The fixed core of a small hanging outrunner motor. It carries the stator and guides the shaft.

- Depths are measured down from the mounting face, mm.
- Mounting: four M3 screws on a 16 circle, whose tips reach depth 3.
- Stator: bore 11, from depth 6 to 12, glued on. Its coils begin at depth 4.2.
- Two bearings 4 x 9 x 4, at depths 3.6 to 7.6 and 9.8 to 13.8. The upper goes in from above, the lower from below.
- The shaft's end screw and a 6 mm washer turn above the upper bearing.
- Three 1.65 mm leads leave the coils midway between two screws.
- The rotor's rim turns at depth 4.5, from diameter 27 outward.
- Thrust 19 N upward through the lower bearing; torque 0.2 N m at peak.
- Needed: 1,200 a year.

Both bearings must share one axis, so this is a turned part with its seats bored to 8.99 mm, 0.01 mm tight on the outer rings. A shoulder 2.2 mm long stands between them, and the lower bearing's thrust pushes up against it.

The tube is 10.98 mm outside, which leaves a wall of 1 mm round the bearings and 0.02 mm for glue under the stator. I choose 7075-T6 for this thin wall and for threads only 3 mm long. A 12.6 mm collar stops the stator at depth 6.

The flange is 21 mm across and 3 mm thick, so the screw tips end flush with it, 1.2 mm from the coils, and the rim turns 1.5 mm below it. Four scallops are milled between the threads. The leads leave through one of them, and the others save mass. The bore stays open to the mounting face for the upper bearing, washer and end screw.

The model, in build123d:

```python
"""Motor base."""

from build123d import *

MOTOR_CIRCLE = 16  # standard 4 x M3 motor face
BASE_D, BASE_T, SCALLOP_D, SCALLOP_AT = 21, 3, 9, 11.2
COLLAR_D, TUBE_D, TUBE_END = 12.6, 11, -13.8
BEARING_D = 9
BEARING_W = 4
SHOULDER_D = 7.6
UPPER_BEARING = -3.6
BEARING_PRESS = 0.01
STATOR_TOP = -6


def rounded(*corners):
    """A polygon whose corners are (x, y) or (x, y, radius)."""
    with BuildSketch() as sketch:
        Polygon(*[c[:2] for c in corners], align=None)
        for x, y, radius in (c for c in corners if len(c) == 3):
            fillet(sketch.vertices().sort_by_distance((x, y, 0))[0], radius)
    return sketch.sketch


def turned(*profile):
    """A solid of revolution about z from (radius, z) corners."""
    outline = rounded(*profile)
    with BuildPart() as part:
        with BuildSketch(Plane.XZ):
            add(outline)
        revolve(axis=Axis.Z)
    return part.part


seat, shoulder, lower = (BEARING_D - BEARING_PRESS) / 2, SHOULDER_D / 2, TUBE_END + BEARING_W
blank = turned(
    (seat + 0.3, 0), (BASE_D / 2, 0), (BASE_D / 2, -BASE_T), (COLLAR_D / 2, -BASE_T), (COLLAR_D / 2, STATOR_TOP), (TUBE_D / 2 - 0.01, STATOR_TOP),
    (TUBE_D / 2 - 0.01, TUBE_END + 0.2), (TUBE_D / 2 - 0.21, TUBE_END), (seat + 0.3, TUBE_END), (seat, TUBE_END + 0.3), (seat, lower), (shoulder, lower),
    (shoulder, UPPER_BEARING - BEARING_W), (seat, UPPER_BEARING - BEARING_W), (seat, -0.3))
with BuildPart() as base:
    add(blank)
    with BuildSketch():
        with PolarLocations(SCALLOP_AT, 4):
            Circle(SCALLOP_D / 2)
        with PolarLocations(MOTOR_CIRCLE / 2, 4, 45):
            Circle(1.5)  # M3
    extrude(amount=-BASE_T, mode=Mode.SUBTRACT)

result = base.part
```
